A camera module turns between the two cheeks of a fork, under water. This part drives it from the upper cheek. Heights are from the module's middle.

- Module: top face at 15.5 mm, with a slot 6 mm wide and 3 deep on the axis.
- Cheek: an O-ring for an 8 mm shaft at 17 to 19, then a 688 bearing (8 x 16 x 5) at 19 to 24. Its inner ring is 10.6 across.
- Drive: a 32-tooth gear, module 0.5, 18 mm away, its teeth at 24.5 to 28.5.
- A cover closes the cheek at 29.2.
- It goes in from above, after the module is in the fork, and must come out again for service.
- Torque 0.6 N m, peak 0.8. Water at 10 bar pushes from below; above is dry gas.
- 120 a year.

Since it enters from above, gear, shaft and coupling can be one piece. I turn it from 316 stainless, because its lower end stands in sewage, and hob the teeth. A centre distance of 18 mm gives 40 teeth. At peak they carry 0.8 / 0.01 = 80 N, about 100 MPa at the root.

The shaft is 7.98 mm, so it slides through O-ring and bearing without force on the balls. Its end has two flats, 6 mm apart, that drop into the module's slot and are bonded there. Flats that ended square at 15.5 mm would leave steps 0.99 mm high, which would cut the O-ring on the way in. So each flat runs out in a slope from 15.5 to 16.9 mm, about 35 degrees to the axis, and polishing rounds its edges. The usual 20 degrees would take 2.7 mm, and there are only 1.5 below the ring, so ring and slope are greased for fitting, but thinly: the flats must stay free of grease, or the bond won't hold. A 10.4 mm shoulder rests on the inner ring only.

Water pushes it up with 0.98 x 50 = 49 N. Should the bond let go, a stub on top meets the cover after 0.15 mm. For service an M3 thread in the top takes a puller. It is blind, so no water gets past.

CAD program (FreeCAD, mm):

```python
"""Pan gear."""

import FreeCAD as App
import Part
from FreeCAD import Vector
from math import acos, cos, degrees, pi, radians, sin, tan

PITCH = {2: 0.4, 2.5: 0.45, 3: 0.5, 4: 0.7, 5: 0.8, 6: 1.0}  # ISO 261, coarse
DRILL_POINT = 140
SHAFT_D = 8
SHAFT_FLATS = 6
FINE_MODULE = 0.5
FINE_W = 4
HEAD_TEETH = 40
CHEEK = 21
CHEEK_ROOM_H = 8.2
CHEEK_BOSS = 24
MODULE_H = 31
PAN_TANG = 3
PAN_GEAR_AT = CHEEK_BOSS + 0.5
UP = Vector(0, 0, 1)


def polar(radius, angle):
    return Vector(radius * cos(radians(angle)), radius * sin(radians(angle)), 0)


def turned(corners):
    """A round piece from its half section (radius, height)."""
    points = [Vector(r, 0, z) for r, z in corners]
    return Part.Face(Part.makePolygon(points + points[:1])).revolve(Vector(0, 0, 0), UP, 360)


def tapped_hole(thread, screw_depth):
    """A blind thread for a screw that goes in by this much, with room for the tap."""
    pitch = PITCH[thread]
    thread_r, drill_r = thread / 2, (thread - pitch) / 2
    thread_end, drill_end = -screw_depth - 1.6 * pitch, -screw_depth - 3.4 * pitch
    return turned([(0, 0), (thread_r, 0), (thread_r, thread_end), (drill_r, thread_end), (drill_r, drill_end),
                   (0, drill_end - drill_r / tan(radians(DRILL_POINT / 2)))])


def flank(radius, pitch_radius, teeth, backlash):
    """Half the angle that a 20 degree involute tooth spans at this radius."""
    def involute(r):
        a = acos(min(pitch_radius * cos(radians(20)) / r, 1))
        return tan(a) - a
    return degrees(pi / (2 * teeth) - backlash / (2 * pitch_radius) + involute(pitch_radius) - involute(radius))


def backlash_of(module):
    return 0.08 * module


def spur(module, teeth, tip=1):
    """A face of a spur gear, with a tooth on +x."""
    pitch = module * teeth / 2
    radii = [pitch - 1.25 * module, pitch, pitch + tip * module]
    levels = [(r, flank(r, pitch, teeth, backlash_of(module))) for r in radii]
    step = 360 / teeth
    edges = []
    for k in range(teeth):
        middle = k * step
        up, down = ([polar(r, middle + side * half) for r, half in levels] for side in (-1, 1))
        edges += [
            Part.Arc(*up).toShape(),
            Part.Arc(up[-1], polar(radii[-1], middle), down[-1]).toShape(),
            Part.Arc(*reversed(down)).toShape(),
            Part.LineSegment(down[0], polar(radii[0], middle + step - levels[0][1])).toShape(),
        ]
    return Part.Face(Part.Wire(edges))


def gaps(module, teeth, width):
    """What the hob takes from a blank."""
    ring = Part.makeCylinder(module * (teeth / 2 + 2), width)
    return ring.cut(spur(module, teeth, tip=1.1).extrude(UP * width))


MODULE_TOP = MODULE_H / 2
PAN_SEAT_R, PAN_HUB_R, PAN_GEAR_TOP = (SHAFT_D - 0.02) / 2, 5.2, CHEEK + CHEEK_ROOM_H - 0.15  # the shaft slides into the miniature bearing, which keeps its own clearance
PULLER_L = 5
RUN_OUT = 1.4  # each flat slopes out to the full shaft over this height, below the O-ring; polishing rounds the edges
FLAT_R, FLAT_DEPTH = SHAFT_FLATS / 2, PAN_SEAT_R - SHAFT_FLATS / 2
PAN_FLAT = [(FLAT_R, 0), (FLAT_R, MODULE_TOP), (FLAT_R + 2 * FLAT_DEPTH, MODULE_TOP + 2 * RUN_OUT), (FLAT_R + 2 * FLAT_DEPTH, 0)]  # what a flat takes off, its slope drawn on past the shaft
PAN_BOTTOM = MODULE_TOP - PAN_TANG + 0.2
PAN_CHAMFER = 0.4
PAN_TIP_R = FINE_MODULE * (HEAD_TEETH / 2 + 1)
PAN_GEAR = [(0, PAN_BOTTOM), (PAN_SEAT_R - PAN_CHAMFER, PAN_BOTTOM), (PAN_SEAT_R, PAN_BOTTOM + PAN_CHAMFER),
            (PAN_SEAT_R, CHEEK_BOSS), (PAN_HUB_R, CHEEK_BOSS), (PAN_HUB_R, PAN_GEAR_AT),
            (PAN_TIP_R, PAN_GEAR_AT), (PAN_TIP_R, PAN_GEAR_AT + FINE_W),
            (3, PAN_GEAR_AT + FINE_W), (3, PAN_GEAR_TOP), (0, PAN_GEAR_TOP)]

# turned so that the seam of the round faces falls in a tooth gap and in a flat
gear = turned(PAN_GEAR).rotated(Vector(0, 0, 0), UP, 90 + 180 / HEAD_TEETH)
gear = gear.cut(gaps(FINE_MODULE, HEAD_TEETH, FINE_W).translated(UP * PAN_GEAR_AT))
for side in (1, -1):  # flats, square to y
    points = [Vector(-SHAFT_D, side * y, z) for y, z in PAN_FLAT]
    flat = Part.Face(Part.makePolygon(points + points[:1])).extrude(Vector(2 * SHAFT_D, 0, 0))
    gear = gear.cut(flat)
gear = gear.cut(tapped_hole(3, PULLER_L).translated(UP * PAN_GEAR_TOP))  # for a puller

result = gear
Part.show(result)
```
